At the robot's front a plate with rollers leads the hauling cord. One bracket holds each end of it, on a slotted rail 20 mm wide. The datum is the rail's top and its outer side.

The slot's middle is 10 mm in from that side and takes an M4 slot nut. The guide is 15.5 mm thick. Its end face stands 5 mm in from the rail's outer side, and its underside is 9 mm above the rail. From 25 mm inward its underside curves downward. In its end face is an M4 insert, 8 mm deep, 21 mm above the rail and in the middle of the bracket's width.

When the robot jams nose-up at an edge, the cord loads each bracket with up to 290 N downward and 150 N rearward along the rail. The guide must not tilt about its end screws. Forty a year.

One screw at each end would let the guide tilt, so the bracket also holds it by its faces. Two 2 mm gussets stand 16 mm apart and flank the 15.5 mm guide with about 0.2 mm on each side.

I mill the piece from 6061-T6 bar, 20 mm wide and 32 mm high. The upright is 5 mm thick and fills the space between the rail's outer side and the guide's end. A recess 2 mm deep leaves 3 mm under the screw's head, so an M4 × 10 reaches 7 mm into the insert.

The foot is 3 mm thick. With a 4 mm screw head on it the stack is 7 mm high and passes under the guide. It is 24 mm long and stops 1 mm short of the guide's deeper middle. The gussets' upper edges are bowed.

CAD program (CadQuery, mm):

```python
"""Guide bracket. The gussets flank the guide and keep it from turning on its screws."""

import cadquery as cq

CLEAR = {2.5: 2.9, 3: 3.4, 4: 4.5, 6: 6.6}
RAIL = 20
BRACKET_W = 20
BRACKET_L = 30
BRACKET_FOOT = 3
POCKET_R = 3.5
BRACKET_CREST = 4
RECESS_RIM = 2.5
RECESS_R = 2
CORNER_TAB = 3
EAR_H = 32
EAR_L = 24
EAR_UPRIGHT = 5
EAR_GUSSET = 2
EAR_RECESS = 2
EAR_BOW = 32
EAR_SCREW_H = 21


def recess_sizes(height):
    """Two crossed rectangles, which leave a tab in each corner of a bracket's rim."""
    wide, high = BRACKET_W - 2 * RECESS_RIM, height - 2 * RECESS_RIM
    return (wide, high - 2 * CORNER_TAB), (wide - 2 * CORNER_TAB, high)


def gusseted(side, upright, height, recess, gusset):
    """A bracket on z = 0 with its upright's outer face at y = 0: two gussets, a rimmed face and a screw hole over the rail's slot."""
    bracket = side.extrude(BRACKET_W / 2, both=True)
    pocket = cq.Sketch().rect(BRACKET_W - 2 * gusset, 2 * height).vertices().fillet(POCKET_R)
    bracket = bracket.cut(
        cq.Workplane("XZ", origin=(0, upright, BRACKET_FOOT + height))
        .placeSketch(pocket)
        .extrude(-BRACKET_L)
    )
    for size in recess_sizes(height):
        panel = cq.Sketch().rect(*size).vertices().fillet(RECESS_R)
        bracket = bracket.cut(
            cq.Workplane("XZ", origin=(0, 0, height / 2)).placeSketch(panel).extrude(-recess)
        )
    return bracket.cut(
        cq.Workplane("XY", origin=(0, RAIL / 2, 0)).circle(CLEAR[4] / 2).extrude(BRACKET_FOOT)
    )


side = (
    cq.Workplane("YZ")
    .moveTo(BRACKET_CREST, EAR_H)
    .lineTo(0, EAR_H)
    .lineTo(0, 0)
    .lineTo(EAR_L, 0)
    .lineTo(EAR_L, BRACKET_FOOT)
    .radiusArc((BRACKET_CREST, EAR_H), -EAR_BOW)
    .close()
)
bracket = gusseted(side, EAR_UPRIGHT, EAR_H, EAR_RECESS, EAR_GUSSET).cut(
    cq.Workplane("XZ", origin=(0, 0, EAR_SCREW_H)).circle(CLEAR[4] / 2).extrude(-EAR_UPRIGHT)
)

result = bracket
```
